Between a syringe pump's housing and the two blocks of its drive lies the visible top plate, exposed to saline and ethanol; the origin is the middle of its top face, X along the drive. The blocks cover X -111.5 to -83, Y ±36, and X 74 to 111.5, Y ±39, and are held from below by flush M3 screws at (-89 and 83, ±19.5), M4 at (±104, ±31) and (-97, ±20.5) and 3 mm dowels at (±96.5, -32), while a push of 133 N, 41.9 mm above the plate, tips the right one. A 12 mm tube passes at (92.75, 29), a belt dips through from a pulley whose 25 mm flanges reach down to Z 0 between X -101 and -91.2, the seat below measures 224.9 x 82.9 mm with a foam ring on a 218 x 77 line, and 1,500 plates are needed a year.

The plate must look clean, resist wiping and keep spills out, so every opening lies under a block and inside the foam ring. What the user sees is unbroken.

It is 6061-T6, laser-cut, then milled for countersinks and edges, and painted. At 224 x 82 mm it lies about 0.4 mm inside the seat's edges.

The thickness is 3 mm. The M3 countersinks are 1.7 mm deep, which leaves 1.3 mm under the heads. If the plate alone carried the tipping load, the stress between the blocks would be 133 x 43.4 / 123 = 47 MPa, low for this alloy. It would still bend visibly, so the M4 holes are plain 4.5 mm clearance holes, and the screws at (±104, ±31) tie the blocks to the seat beneath.

The belt slot is 15 x 27 mm. It is 1 mm wider than the flanges on each side in Y and leaves 2.6 mm beside the outer one, where a belt can be threaded in. The top edge is rounded 1 mm.

CAD program (build123d, mm):

```python
"""Deck. z = 0 is its top face."""

from build123d import *

DECK_T = 3
DECK_SIZE, DECK_CORNER, DECK_EDGE = (224, 82), 2, 1
END_X = -83
HOLDER_X, HOLDER = 74, (37.5, 78, 37.5)
BEARING = (6, 19, 6)
BEARING_PROUD = 1
LOCK_NUT_T = 3
SHOULDER_X = END_X + BEARING_PROUD
LOCK_NUT_X = SHOULDER_X - BEARING[2]
SEAT_X = LOCK_NUT_X - LOCK_NUT_T - 0.2
PULLEY = (7.4, 7.4, 1.2)  # hub, teeth, flange of a stock pulley for a 6 mm belt
BELT_X = SEAT_X - PULLEY[2] - PULLEY[1] / 2
BELT_SLOT = (15, 27)  # in the deck; the belt goes in between its outer edge and the pulley's flange
DECK_SCREWS = [(x, y) for x in (END_X - 6, HOLDER_X + 9) for y in (-19.5, 19.5)]
SEAT_SCREWS = [(x, y) for x in (-104, 104) for y in (-31, 31)]
BRACKET_SCREWS = [(-97, y) for y in (-20.5, 20.5)]
DOWELS = [(x, -32) for x in (-96.5, 96.5)]
DOWEL_HOLE = 3.2
SINK_D = 6.8
DECK_SLEEVE = 12.4
POST_X = HOLDER_X + HOLDER[0] / 2
POST_Y = 29
CLEAR = {3: 3.4, 4: 4.5}


def facing(x, y, z, normal):
    return Plane((x, y, z), z_dir=normal).location


with BuildPart() as deck:
    with BuildSketch():
        RectangleRounded(*DECK_SIZE, DECK_CORNER)
    extrude(amount=-DECK_T)
    fillet(deck.edges().group_by(Axis.Z)[-1], DECK_EDGE)
    with BuildSketch():  # all under the blocks
        with Locations(*SEAT_SCREWS, *BRACKET_SCREWS):
            Circle(CLEAR[4] / 2)
        with Locations(*DOWELS):
            Circle(DOWEL_HOLE / 2)
        with Locations((POST_X, POST_Y)):
            Circle(DECK_SLEEVE / 2)
        with Locations((BELT_X, 0)):
            RectangleRounded(*BELT_SLOT, 1.5)
    extrude(amount=-DECK_T, mode=Mode.SUBTRACT)
    with Locations(*[facing(x, y, -DECK_T, (0, 0, -1)) for x, y in DECK_SCREWS]):
        CounterSinkHole(CLEAR[3] / 2, SINK_D / 2, DECK_T, 90)

result = deck.part
```
